Near the tip of a pallet fork, a 3 mm sensor lead has to pass outside a steel cheek, because a roller arm fills the inside. Pallet blocks scrape along this face. Design the lead's protection.

Positions are along the fork from the middle of the run, and up from the lead's line.
- The lead comes out of the cheek between -170 and -130 mm and goes back in between +128 and +152 mm.
- The fork's own side, up to -170 mm, stands 6 mm proud of the cheek; nothing may stand out further. The tip's band starts at +175 mm.
- The fork's top is 17 mm above the lead's line.
- The cheek takes M4 threads.
- The lead must be replaceable. 600 a year.

Blocks will hit this piece, so it is solid bar and not bent sheet. A 30 x 6 mm flat of S235 fills the 6 mm step exactly and continues the fork's side. It is 336 mm long, which fits the 345 mm between fork side and tip band.

Both ends are sawn at 45 degrees, so a block that touches them slides up and over. The lead lies in a groove in the back, 4 mm wide and 4 mm deep, which gives a 3 mm lead some play and leaves 2 mm of steel over it. The groove is 304 mm long and ends over the openings, so the bar's ends stay closed.

Three countersunk M4 screws, 105 mm apart, hold it with their heads flush. They sit 9 mm below the groove, clear of the lead, and the cover comes off when the lead is changed.

The model, in FreeCAD:

```python
"""Lead cover. Its grooved face lies on z = 0, against the cheek; the bevelled ends slide past a pallet's block."""

import FreeCAD as App
import Part
from FreeCAD import Vector

CLEAR = {3: 3.4, 4: 4.5, 5: 5.5, 6: 6.6, 8: 9, 10: 11}  # clearance holes by thread
SINK = {4: 9, 6: 13.5, 8: 18}  # countersinks by thread
FORK_T = 6
LEAD_COVER = (336, 30, FORK_T)
LEAD_GROOVE = (304, 4)
LEAD_SCREWS = [(k * 105, -9) for k in (-1, 0, 1)]

length, width, t = LEAD_COVER
profile = Part.makePolygon([
    Vector(-length / 2, -width / 2, 0),
    Vector(length / 2, -width / 2, 0),
    Vector(length / 2 - t, -width / 2, t),
    Vector(-length / 2 + t, -width / 2, t),
    Vector(-length / 2, -width / 2, 0),
])
part = Part.Face(profile).extrude(Vector(0, width, 0))

r = LEAD_GROOVE[1] / 2
x = LEAD_GROOVE[0] / 2 - r
slot = Part.Wire([
    Part.LineSegment(Vector(-x, -r, 0), Vector(x, -r, 0)).toShape(),
    Part.Arc(Vector(x, -r, 0), Vector(x + r, 0, 0), Vector(x, r, 0)).toShape(),
    Part.LineSegment(Vector(x, r, 0), Vector(-x, r, 0)).toShape(),
    Part.Arc(Vector(-x, r, 0), Vector(-x - r, 0, 0), Vector(-x, -r, 0)).toShape(),
])
part = part.cut(Part.Face(slot).extrude(Vector(0, 0, LEAD_GROOVE[1])))

hole_r, sink_r = CLEAR[4] / 2, SINK[4] / 2
sink_depth = sink_r - hole_r  # 90 degree countersink
for u, v in LEAD_SCREWS:
    part = part.cut(Part.makeCylinder(hole_r, t, Vector(u, v, 0)))
    part = part.cut(Part.makeCone(hole_r, sink_r, sink_depth, Vector(u, v, t - sink_depth)))

result = part
Part.show(result)
```
